Outer support for a crawler's track wheels; 400 a year. Datum: y astern from the middle road roller, z up from the duct floor. The wheels end at 74.5 mm off centre, the axles' spacers, on which the plate bears, at 75.5 mm, and hard parts may reach 100 mm.

Mates (y, z):
- Four fixed axles with M5 threads: (-84, 20.6), (0, 20.6), (84, 20.6), (22, 104.5).
- Idler axle, M5, at z 95, adjustable from y 88.7 to 99.7.
- Drive wheel's stub, 8 mm pilot: (-103, 95).
- Two guide rollers, 20 mm across and 6.5 mm high, on upright M3 screws at y -57 and 55, standing at z 107.4. They must touch the duct's side before anything else does. The belt's upper run passes above them, out to 72.5 mm off centre, with its teeth down to z 115.
- A rear bracket, 6 mm thick, standing at z 101 from y 80 to 150, with M3 screws from above at y 83 and 142. Its guide roller takes 100 N sideways at y 142, z 126.

Seams 4 mm high pass below.

One flat plate joins all the axle ends. It is laser cut from 5 mm 5052-H32; the stub's hole is reamed and the top edge tapped in a jig.

The guide rollers stand in the plate's own plane, in notches 22 mm wide. They project 7.5 mm beyond each face, so they meet the duct first and add little width. Inward they reach 68 mm off centre, under the taut belt with about 1 mm to spare. Their M3 threads go down into the edge, with 1 mm of metal on each side; a thinner plate would leave less.

The four axles get 5.5 mm holes. The idler gets a slot of the same width, so its screw can be locked anywhere in its travel. A ledge at z 101 carries the rear bracket.

The tail is the weak place. 100 N at the bracket's roller bends and twists the plate beside the slot, to an estimated 50 to 60 MPa, well below its yield. It also pulls with 100 × 25 / 2.5 = 1,000 N on one M3 thread in the ledge, which is to be tested. The lower edge is at z 11.5, well above the seams.

The part in CadQuery (millimetres):

```python
"""Side plate, drawn flat: x is the datum's y, y is its z, and z runs through the thickness.

So AHEAD points down into the plate's top edge, and DOWN through its thickness.
"""

import math
import cadquery as cq

DOWN = (0, 0, -1)
AHEAD = (0, -1, 0)
PITCH = {3: 0.5, 4: 0.7, 5: 0.8, 6: 1}
CLEARANCE = {3: 3.4, 4: 4.5, 5: 5.5}
lead_in = 0.3
belt_pitch = 8
belt_teeth = 81
belt_tip = 4.1
belt_back = 1.5
tread_t = 4
drive_y, drive_z = -103, 95
sprocket_teeth = 20
sprocket_r = sprocket_teeth * belt_pitch / math.tau
roller_d = 22
idler_d = 40
road_pitch = 84
road_z = roller_d / 2 + belt_tip + belt_back + tread_t
support_y, idler_z = 22, 95
idler_travel = (-6, 5)
axle_d = 8
plate_t = 5
plate_top, plate_ledge, plate_rear = 113.5, 101, 150
plate_window = (72.5, 47.5, 11, 22)  # middle, width, height
plate_slot_end = 123
wall_roller_d = 20
wall_rollers_y = (-57, 55)
wall_roller_z = 107.4
bracket_front = 79
bracket_screw_y = 83
post_y = 142


def polar(r, angle, about=(0, 0)):
    return (about[0] + r * math.cos(math.radians(angle)), about[1] + r * math.sin(math.radians(angle)))


def belt_circles(tension_y):
    """Middle and pitch radius of the four corner wheels, in the order in which the belt passes them."""
    road_r = roller_d / 2 + belt_tip
    return [((drive_y, drive_z), sprocket_r), ((-road_pitch, road_z), road_r), ((road_pitch, road_z), road_r), ((tension_y, idler_z), idler_d / 2 + belt_tip)]


def belt_wraps(tension_y):
    """For each corner wheel: middle, pitch radius, the angles at which the belt meets and leaves it, and the free run that follows."""
    wheels, leaves, runs = belt_circles(tension_y), [], []
    for (a, ra), (b, rb) in zip(wheels, wheels[1:] + wheels[:1]):
        leaves.append(math.degrees(math.atan2(b[1] - a[1], b[0] - a[0]) - math.acos((ra - rb) / math.dist(a, b))))
        runs.append(math.sqrt(math.dist(a, b) ** 2 - (ra - rb) ** 2))
    return [(c, r, leaves[k - 1] % 360, leaves[k - 1] % 360 + (leaves[k] - leaves[k - 1]) % 360, runs[k]) for k, (c, r) in enumerate(wheels)]


def taut_idler_y():
    """Where the tension idler stands when the belt is taut."""
    y = road_pitch
    for _ in range(30):
        y += (belt_teeth * belt_pitch - sum(r * math.radians(b - a) + run for _, r, a, b, run in belt_wraps(y))) / 2
    return y


idler_y = taut_idler_y()
top_run = belt_wraps(idler_y)[0][2]
top_touch = polar(sprocket_r - belt_tip - roller_d / 2, top_run, (drive_y, drive_z))
support_z = top_touch[1] - (support_y - top_touch[0]) / math.tan(math.radians(top_run))
roller_axes = [(-road_pitch, road_z), (0, road_z), (road_pitch, road_z), (support_y, support_z)]


def tapped(at, along, size, length):
    pitch = PITCH[size]
    return at, along, size - pitch, length + 2 * pitch, size + 2 * lead_in, size, length


def reamed(at, along, d, depth):
    return at, along, d, depth, d + 2 * lead_in, d, depth


def drill(body, holes, blind=False):
    """Cuts the holes from the body; blind ones end in the drill's point."""
    for at, along, d, depth, mouth, size, size_depth in holes:
        r = size / 2
        wall = [(mouth / 2, 0), (r, mouth / 2 - r), (r, size_depth)]
        if size_depth < depth:
            wall += [(d / 2, size_depth), (d / 2, depth)]
        point = depth + (0.3 * d if blind else 0)
        outline = [(0, -0.3), (mouth / 2, -0.3), *wall, (0, point)]
        tool = cq.Workplane("XZ").polyline(outline).close().revolve(360, (0, 0, 0), (0, 1, 0))
        place = cq.Plane(origin=at, xDir=(1, 0, 0), normal=along).location
        body = body.cut(tool.val().moved(place))
    return body


def rounded_outline(corners):
    """A sketch through (u, v) corners; a third number is the corner's radius."""
    points = [c[:2] for c in corners]
    sketch = cq.Sketch().polygon(points + points[:1])
    for u, v, *radius in corners:
        if radius:
            sketch = sketch.reset().vertices(cq.selectors.NearestToPointSelector((u, v, 0))).fillet(radius[0])
    return sketch.reset()


plate_corners = [(-93, 11.5, 4), (93, 11.5, 6), (98, 20), (109, 66, 25), (129, 82, 6), (plate_rear, 84, 4), (plate_rear, plate_ledge), (bracket_front, plate_ledge, 1), (bracket_front, plate_top),
                 (-119, plate_top, 14), (-119, 86, 12), (-102, 70, 8), (-100, 19, 4)]
plate_seat_holes = [reamed((drive_y, drive_z, plate_t), DOWN, axle_d, plate_t)]
plate_edge_holes = [
    *[tapped((y, wall_roller_z, plate_t / 2), AHEAD, 3, 8.5) for y in wall_rollers_y],
    *[tapped((y, plate_ledge, plate_t / 2), AHEAD, 3, 9.5) for y in (bracket_screw_y, post_y)],
]

wall_roller_notches = (
    cq.Workplane("XY")
    .pushPoints([(y, wall_roller_z + wall_roller_d / 2) for y in wall_rollers_y])
    .rect(wall_roller_d + 2, wall_roller_d)
    .extrude(plate_t)
    .edges("|Z")
    .fillet(0.5)
)
window = (
    cq.Workplane("XY")
    .moveTo(*plate_window[:2])
    .rect(*plate_window[2:])
    .extrude(plate_t)
    .edges("|Z")
    .fillet(1.5)
)
slot_from = idler_y + idler_travel[0]

plate = (
    cq.Workplane("XY")
    .placeSketch(rounded_outline(plate_corners))
    .extrude(plate_t)
    .cut(wall_roller_notches)
    .cut(window)
    .pushPoints(roller_axes)
    .circle(CLEARANCE[5] / 2)
    .cutBlind(plate_t)
    .pushPoints([((slot_from + plate_slot_end) / 2, idler_z)])
    .slot2D(plate_slot_end - slot_from + CLEARANCE[5], CLEARANCE[5])
    .cutBlind(plate_t)
)
plate = drill(plate, plate_seat_holes)
plate = drill(plate, plate_edge_holes, blind=True)

result = plate
```
